Held in one hand, a camera with its lens weighs 1.3 kg, and the thumb needs a secure, warm rest at the right of its back. Measured in mm with x right from the lens axis, y forward from the sensor and z up from the base, the painted metal cover under the rest is flat at y -26, leans forward 30 degrees above z 66, and turns a 3.4 mm corner to its right side at about x 85.3. Above about z 70 this side leans in 28 degrees, as a shoulder. At x 81.9, z 59.5 a 4.8 mm hole in the cover leads to the head of one of the screws that hold it. To the left are a joystick opening of 7.6 mm at x 57.4, z 57 and a key pad opening of 17.8 mm at x 57.4, z 35, a dial turns above z 74.6, and 200,000 rests are needed a year, proof against sweat and sun.

EPDM rubber stands sweat and sunlight and grips a damp thumb. The skin is compression moulded over a core with the cover's own shape, so that it lies on the flat, the lean and the corner without a gap, and is glued on once the screw under it is tight. It bridges the screw's hole, and has to be peeled off before the cover can be removed.

It is 0.9 mm thick on the flat. Toward x 82 it rises to a rounded ridge, about 2.5 mm proud of the cover at its highest, between z 57 and 65. The thumb hooks behind this ridge and takes its share of the 13 N of weight without squeezing.

The left edge starts at x 68 at the foot, to clear the key pad, and moves out to x 64.2 beside the joystick, 3 mm from its opening. The top ends at z 73.6, 1 mm under the dial. On the right the skin runs round the corner, so that no edge lies under the thumb.

CAD program (CadQuery, mm):

```python
"""Thumb skin. It rises from the back to a flared tip, and runs out over the shoulder under the rear dial."""

import math
import cadquery as cq

RIGHT = 85.5
BACK = -26
JOINT = -16.5  # front and top covers meet the rear cover
SEAM = 68
DECK = 79
DRAFT = 1
KEY_SLOPE = 30
KEY_EDGE = (-20, 76.5)
THUMB = [(68, 85.8, -26.9, -27.1, -26.7), (65.4, 85.8, -26.9, -27.6, -26.5), (64.2, 85.8, -26.9, -28.5, -26.3), (64.4, 85.8, -26.9, -28.6, -26), (69, 85.3, -22.3, -22.5, -22.2)]
THUMB_Z = (40, 73.6)
THUMB_TIP = 82
SHELF_Z = 74.2
INNER = 60  # the rear body is only drawn from here out, around the skin


def tan(degrees):
    return math.tan(math.radians(degrees))


def outline(plane, corners):
    """A closed wire from corners (x, y, radius) that run anticlockwise. The first corner is sharp."""
    wire = plane.moveTo(*corners[0])
    for before, corner, after in zip(corners, corners[1:], corners[2:] + corners[:1]):
        point = cq.Vector(*corner[:2])
        if len(corner) == 2:
            wire = wire.lineTo(point.x, point.y)
            continue
        r = corner[2]
        a = (point - cq.Vector(*before[:2])).normalized()
        b = (cq.Vector(*after[:2]) - point).normalized()
        half = abs(math.atan2(a.cross(b).z, a.dot(b))) / 2
        reach = r * math.tan(half)
        start, end = point - a * reach, point + b * reach
        middle = point + (b - a).normalized() * (r * (1 / math.cos(half) - 1))
        wire = wire.lineTo(start.x, start.y).threePointArc((middle.x, middle.y), (end.x, end.y))
    return wire.close()


def rear_body():
    y, z = KEY_EDGE
    profile = [(BACK, -5), (2 * JOINT - y + 3, -5), (2 * JOINT - y + 3, 2 * DECK - z + 2.5), (y, z, 2), (BACK, z - (y - BACK) / tan(KEY_SLOPE), 2)]
    plan = [(INNER, 2 * JOINT - BACK), (INNER, BACK - 0.5), (RIGHT - 0.3, BACK - 0.5, 3.4), (RIGHT + 0.3, 2 * JOINT - BACK)]
    face = [(INNER, -5), (RIGHT + 1, -5), (RIGHT + 1, 68.5), (RIGHT - 2, SHELF_Z, 1), (INNER, SHELF_Z)]
    body = outline(cq.Workplane("YZ", origin=(INNER, 0, 0)), profile).extrude(30)
    body = body.intersect(outline(cq.Workplane("XY"), plan).extrude(100))
    return body.intersect(outline(cq.Workplane("XZ", origin=(0, JOINT, 0)), face).extrude(15, taper=DRAFT))


def thumb_section(left, right, flat, tip, corner):
    return [(left - 0.6, JOINT), (left, flat, 1.2), (THUMB_TIP - 4.5, flat, 5), (THUMB_TIP, tip, 2), (right, corner, 1.4), (right + 0.15, JOINT)]


def thumb_front():
    """The skin's edge on the side of the body runs forward as it rises."""
    low, high = THUMB_Z
    side = [(-24.4, low), (0, low), (0, high), (-19.4, high), (-23.9, SEAM, 3)]
    return outline(cq.Workplane("YZ", origin=(60, 0, 0)), side).extrude(RIGHT + 2 - 60)


step = (THUMB_Z[1] - THUMB_Z[0]) / (len(THUMB) - 1)
sections = [
    outline(cq.Workplane("XY", origin=(0, 0, THUMB_Z[0] + k * step)), thumb_section(*sizes)).val()
    for k, sizes in enumerate(THUMB)
]
skin = cq.Workplane(obj=cq.Solid.makeLoft(sections))

result = skin.cut(rear_body()).cut(thumb_front())
```
